Carries the waist motor of a small robot arm behind a hollow reducer. Datum: reducer axis and the flat back of its housing; x points to the motor.

- Reducer back: four M4 threads, 10.5 deep, at (±15.6, ±33.5).
- Its pulley, 51 across the flange, runs 2 to 14 mm behind that face. The heads of its four screws, 15 to 20.5 mm from the axis, reach 14.3 mm.
- Motor: 60 mm square, spigot Ø50 × 2.5, four M4 screws on a 70 circle at 45°, shaft 18 long. Its axis is at x = 48.9 and must slide 2 mm each way to tension the belt.
- A slowly turning cable sleeve, Ø28.2, comes through on the axis to 20 mm behind the face.
- A harness bracket, 18 wide, needs two M3 threads at (−41, ±5), facing away from the reducer.
- Grease fittings at (−30, ±21.7) must stay reachable.
- Motor torque: 0.51 N m steady, 1.5 peak. The motor sheds its heat through this part.
- 600 a year.

The part has to bridge a running belt, hold a motor square to it and conduct heat. A flat plate on four spacers would do the first two, but spacers pass little heat. I cast a 6 mm web on two feet 15 mm high, in A356, and leave it bare. Sand casting suits 600 a year, and milling then gives the feet and the motor face.

The lane between the feet is 58 mm wide, which leaves 3.5 mm each side of the 51 mm pulley. The web clears the pulleys by 1 mm, and the screw heads in the reducer's pulley by 0.7 mm. The feet run out as ribs toward the motor.

Four slots let the plate slide 2.5 mm each way. Peak belt pull is 1.5 N m / 16.2 mm = 93 N, which four M4 screws hold by friction. The sleeve's opening is a slot of the same travel, 30 mm wide, so the sleeve never touches. A 22 mm tail carries the bracket, and the notches beside it leave the grease fittings open.

The model, in FreeCAD:

```python
"""Large motor plate.

The origin lies on the reducer's axis in the motor's face, 21 mm behind the reducer's back; z points to the reducer.
"""

import math
import FreeCAD as App
import Part
from FreeCAD import Vector

DRAFT, STOCK = 1.2, 2  # castings: draft, machining stock
LEAD_IN = 0.5
CLEAR = {3: 3.4, 4: 4.5, 5: 5.5, 6: 6.6, 8: 9}
UNIT_BORE, FOOT_R, PLATE = 29, 37, 6
TEETH, MOTOR_TEETH, BELT_TEETH = 50, 34, 75
PLATE_FOOT_H, PLATE_FOOT_IN, PLATE_FOOT_OUT, PLATE_FOOT_END = 15, 4.5, 6.5, 8.5
PLATE_CUT_X, PLATE_CUT_L = 15, 150  # the middle and length of the cuts that run over a whole plate
PLATE_SCREW_ANGLES = (65, 115, 245, 295)
PLATE_SLIDE = 5
PLATE_TAIL_W = 22
MOTOR_SPIGOT, MOTOR_PCD, MOTOR_SCREWS, MOTOR_SCREW = 50, 70, 4, 4
BELT_PITCH = 3
BRACKET_FOOT = 38
BRACKET_OFF = 8
BRACKET_HOLES = [(33, -5), (33, 5)]
BRACKET_SCREW = 3


def polar(radius, angle):
    return radius * math.cos(math.radians(angle)), radius * math.sin(math.radians(angle))


def bolt_circle(pcd, count, first=0):
    return [polar(pcd / 2, first + 360 * k / count) for k in range(count)]


def outline(corners, z, inset):
    """A wire at height z through (x, y, corner radius) points, counter-clockwise, moved inward by the inset."""
    arcs = []
    for k, (x, y, radius) in enumerate(corners):
        point = Vector(x, y, 0)
        before = Vector(*corners[k - 1][:2], 0)
        after = Vector(*corners[(k + 1) % len(corners)][:2], 0)
        a = (point - before).normalize()
        b = (after - point).normalize()
        side = 1 if a.cross(b).z > 0 else -1  # -1 in a hollow corner
        na, nb = Vector(-a.y, a.x, 0), Vector(-b.y, b.x, 0)
        centre = point + (na + nb) * (side * radius / (1 + na.dot(nb))) + Vector(0, 0, z)
        reach = side * radius - inset
        middle = (na + nb).normalize()
        arcs.append([centre - n * reach for n in (na, middle, nb)])
    edges = []
    for k, arc in enumerate(arcs):
        edges.append(Part.Arc(*arc).toShape())
        edges.append(Part.LineSegment(arc[2], arcs[(k + 1) % len(arcs)][0]).toShape())
    return Part.Wire(edges)


def mirrored(half):
    """The corners of an outline that is symmetric about x, from those of its upper half."""
    return [(x, -y, r) for x, y, r in half] + half[::-1]


def pitch_r(teeth):
    return teeth * BELT_PITCH / (2 * math.pi)


def centres(teeth_1, teeth_2, belt_teeth):
    """The distance between two pulleys that a belt gives."""
    free = (belt_teeth - (teeth_1 + teeth_2) / 2) * BELT_PITCH
    return (free + math.sqrt(free ** 2 - 8 * (pitch_r(teeth_1) - pitch_r(teeth_2)) ** 2)) / 4


def hole(x, y, d, height):
    """A round cutter through everything from the motor's face up to the height."""
    return Part.makeCylinder(d / 2, height + 2, Vector(x, y, -1))


def slot(x, y, slide, width, height):
    """A slot cutter along x, with the slide between the centres of its ends."""
    s, r, z = slide / 2, width / 2, -1
    wire = Part.Wire([
        Part.LineSegment(Vector(x - s, y - r, z), Vector(x + s, y - r, z)).toShape(),
        Part.Arc(Vector(x + s, y - r, z), Vector(x + s + r, y, z), Vector(x + s, y + r, z)).toShape(),
        Part.LineSegment(Vector(x + s, y + r, z), Vector(x - s, y + r, z)).toShape(),
        Part.Arc(Vector(x - s, y + r, z), Vector(x - s - r, y, z), Vector(x - s, y - r, z)).toShape(),
    ])
    return Part.Face(wire).extrude(Vector(0, 0, height + 2))


plate_screws = [polar(FOOT_R, angle) for angle in PLATE_SCREW_ANGLES]
motor_screws = bolt_circle(MOTOR_PCD, MOTOR_SCREWS, 45)
motor_x = centres(TEETH, MOTOR_TEETH, BELT_TEETH)

# A web for the motor, with a tail for the harness bracket, on two feet that straddle the belt. It parts at the motor's face.
# The notches beside the tail are the ways for the grease gun and the drain tube.
(x, y), half = plate_screws[0], MOTOR_SPIGOT / 2 + 5
nose, tail, toe, wide = motor_x + half, -BRACKET_OFF - BRACKET_FOOT - 1, x + PLATE_FOOT_END, y + PLATE_FOOT_OUT
sole = PLATE + PLATE_FOOT_H
corner = round(half - motor_screws[0][0])
plan = mirrored([(tail, PLATE_TAIL_W / 2, 4), (-0.55 * FOOT_R, PLATE_TAIL_W / 2, 5), (-0.8 * FOOT_R, wide, 4), (toe, wide, 10), (nose, half - 1.5, corner)])

# the draft starts at the raw face, the machining stock below the motor's face
slope = math.tan(math.radians(DRAFT))
plate = Part.makeLoft([outline(plan, z, (z + STOCK) * slope) for z in (0, sole)], True, True)

# belt lane
lane = y - PLATE_FOOT_IN
cuts = [Part.makeBox(PLATE_CUT_L, 2 * lane, PLATE_FOOT_H + 1, Vector(PLATE_CUT_X - PLATE_CUT_L / 2, -lane, PLATE))]

# the feet run out as ribs toward the motor, with the web machined beyond them
rib_end, web, top = toe + PLATE_FOOT_H, PLATE + STOCK, sole + STOCK + 1
profile = [(rib_end, PLATE), (nose + 1, PLATE), (nose + 1, top), (toe - 1, top), (rib_end, web), (rib_end, PLATE)]
ribs = Part.Face(Part.makePolygon([Vector(u, -wide - 1, v) for u, v in profile]))
cuts.append(ribs.extrude(Vector(0, 2 * (wide + 1), 0)))

# motor pilot
cuts.append(hole(motor_x, 0, MOTOR_SPIGOT, PLATE))
cuts.append(Part.makeCone(MOTOR_SPIGOT / 2 + LEAD_IN, MOTOR_SPIGOT / 2, LEAD_IN, Vector(motor_x, 0, 0)))

# sleeve hole
cuts.append(slot(0, 0, PLATE_SLIDE, UNIT_BORE + 1, PLATE))  # the cable sleeve ends in it, so the plate guards the pulley

# tension slots
cuts += [slot(u, v, PLATE_SLIDE, CLEAR[4], sole) for u, v in plate_screws]

# motor threads
cuts += [hole(motor_x + u, v, MOTOR_SCREW, PLATE) for u, v in motor_screws]

# bracket threads
cuts += [hole(-BRACKET_OFF - u, v, BRACKET_SCREW, PLATE) for u, v in BRACKET_HOLES]

for cut in cuts:
    plate = plate.cut(cut)

result = plate.removeSplitter()
Part.show(result)
```
